Nine steel plates split the arc at each break of a circuit breaker. A cheek on either side holds them apart, lines the chamber and should help to cool the arc. The same cheek has to fit left and right.

Measured from the rotor axis and the pole's mid-plane:

- The chamber's pocket reaches from 28.1 to 61.9 mm up, and from 5 mm behind the axis to 26.4 mm in front. Its side wall is 13 mm from the mid-plane.
- The plates are 1.5 mm thick. Their bodies end 11.25 mm from the mid-plane.
- A tab on each plate, from 46 to 54 mm up, reaches out to 12.75 mm.
- The rearmost plate is centred 2.6 mm behind the axis, and the others follow forward at 3.3 mm pitch.
- The plates must stay insulated from each other while the arc burns between them.

We use 160,000 a year.

What decides the material is the arc. Polyamide gives off gas when an arc heats its surface, and the gas cools the arc and drives it outward. I take flame-retardant PA6, injection moulded at its outer edge.

The cheek is a flat plate, 33.4 x 31.15 mm, which covers the chamber's side with a little play all round. It is 1.6 mm thick and fills all but 0.15 mm of the space between the plates' bodies and the wall, so the plates can hardly shift sideways.

Nine slots of 8.2 x 1.6 mm take the tabs with 0.1 mm of play in thickness. Between them 1.7 mm of plastic remains, which keeps the pitch and insulates one tab from the next. The slots go right through, and the tabs end 0.1 mm short of the outer face, so they never hold the cheek off the wall. With no front or back, one moulding serves both sides.

CAD program (FreeCAD, mm):

```python
"""Chute cheek.

X runs up and Y forward from the rotor axis. Z is the thickness, from the cheek's own face and not from the pole's mid-plane.
"""

import FreeCAD as App
import Part
from FreeCAD import Vector

TIP = (10, 12, 2.5)
HORN_V = 2 * TIP[2]
ARC_T = 1.5
ARC_PLATES = [-2.6 + 3.3 * i for i in range(9)]
ARC_TAB = (46, 54)
CHEEK_T = 1.6
CHUTE_END = 62

x0, x1 = 28.3, CHUTE_END - 0.3
y0, y1 = 0.15 - HORN_V, 26.3
cheek = Part.makeBox(x1 - x0, y1 - y0, CHEEK_T, Vector(x0, y0, 0))
corners = [e for e in cheek.Edges if abs(e.BoundBox.ZLength - CHEEK_T) < 0.01]
cheek = cheek.makeFillet(1, corners)

slot_l = ARC_TAB[1] - ARC_TAB[0] + 0.2
slot_w = ARC_T + 0.1
slots = [
    Part.makeBox(slot_l, slot_w, CHEEK_T + 2,
                 Vector(sum(ARC_TAB) / 2 - slot_l / 2, v - slot_w / 2, -1))
    for v in ARC_PLATES
]
cheek = cheek.cut(slots)

result = cheek
Part.show(result)
```
